A robot's waist ends its travel against a steel lug, and we want a cushion to touch first. It sits on a steel post that turns about the waist axis, which is your datum.

The post is 10 mm high and runs from radius 74.5 to 83.5. It is a wedge, 5.7 mm wide at the inside and 8.6 at the outside, with 1.5 mm corners. Above it is a steel foot, about 11 mm wide at radius 79, which bears on the lug 1.8° after your cushion first touches. First touch must come when the post's middle is 9.5° from the lug's middle. The lug is 10 mm wide with parallel sides.

Nearby parts reach radius 72.4 and the joint's outside should stay within 88. It must stay on without glue or screws and be easy to replace after a hit. 200 a year, in an oily, dusty shop.

A collar that grips the post needs no fastening, and a fitter can pull it off. TPU of 95 Shore A is stiff enough for a short stroke, stands oil, and is moulded in one simple cavity.

The hole is smaller than the post all round, by 0.1 mm at the foot and 0.2 mm at the post's free end, so the collar is stretched on and holds itself. The walls at the inner and outer radius are only 1.6 mm, because nothing strikes them. That puts the collar between radius 73 and 85, clear of its neighbours.

The two striking ends are 4.6 mm thick. The steel foot bears after 1.8°, or 2.5 mm at radius 79, so the pads keep about 2 mm and are not crushed flat. Their faces are parallel to the lug's sides at first touch, which loads them evenly.

The height is 10 mm, the same as the post. A taper of 0.1 mm on the outside and in the hole lets the collar leave its mould.

The part in CadQuery (millimetres):

```python
"""J1 (waist) buffer. A collar of polyurethane, 95 Shore A, stretched over its steel post.
The origin lies on the waist axis, and the post on +x. z = 0 is the end at the steel foot; z rises to the post's free end, which points down on the robot."""

import math
import cadquery as cq


def polar(r, angle, x=0, y=0):
    return x + r * math.cos(math.radians(angle)), y + r * math.sin(math.radians(angle))


def sector(plane, inner, outer, half, r, back, inset):
    """Draws a sector of a ring with rounded corners, drawn in by `inset`. Its ends stand `back` from the angles `half` to either side of +x."""
    inner, outer, r, back = inner + inset, outer - inset, r - inset, back + inset
    square = half + 90  # the direction out of the upper end

    def corner(at, out):
        """The angle of a corner's centre, the corner's middle and its point on the straight end."""
        angle = half - math.degrees(math.asin((r + back) / at))
        centre = polar(at, angle)
        return angle, polar(r, (angle + out + square) / 2, *centre), polar(r, square, *centre)

    def low(point):
        return point[0], -point[1]

    outer_angle, outer_middle, outer_end = corner(outer - r, 0)
    inner_angle, inner_middle, inner_end = corner(inner + r, 180)
    outer_point, inner_point = polar(outer, outer_angle), polar(inner, inner_angle)
    return (
        plane.moveTo(*low(outer_end))
        .threePointArc(low(outer_middle), low(outer_point))
        .threePointArc((outer, 0), outer_point)
        .threePointArc(outer_middle, outer_end)
        .lineTo(*inner_end)
        .threePointArc(inner_middle, inner_point)
        .threePointArc((inner, 0), low(inner_point))
        .threePointArc(low(inner_middle), low(inner_end))
        .close()
    )


def tapered(inner, outer, half, r, back, inset=0.0):
    """A sector that narrows by BUFFER_TAPER all round over the buffer's height."""
    foot = sector(cq.Workplane("XY"), inner, outer, half, r, back, inset)
    top = foot.workplane(offset=BUFFER_HIGH)
    return sector(top, inner, outer, half, r, back, inset + BUFFER_TAPER).loft(ruled=True)


OVERRUN = 0.5  # from the ends of the range of J1 to its buffers
INNER, OUTER, HALF, PAD, BACK = 73, 85, 10 - OVERRUN, 4.5, 5
STOP_CORNER = 2
BUFFER_HIGH, BUFFER_WALL, BUFFER_STRETCH, BUFFER_TAPER = 10, 1.5, 0.1, 0.1

collar = tapered(INNER, OUTER, HALF, STOP_CORNER, BACK)
post = tapered(INNER + BUFFER_WALL, OUTER - BUFFER_WALL, HALF, BUFFER_WALL, BACK + PAD, BUFFER_STRETCH)

result = collar.cut(post)
```
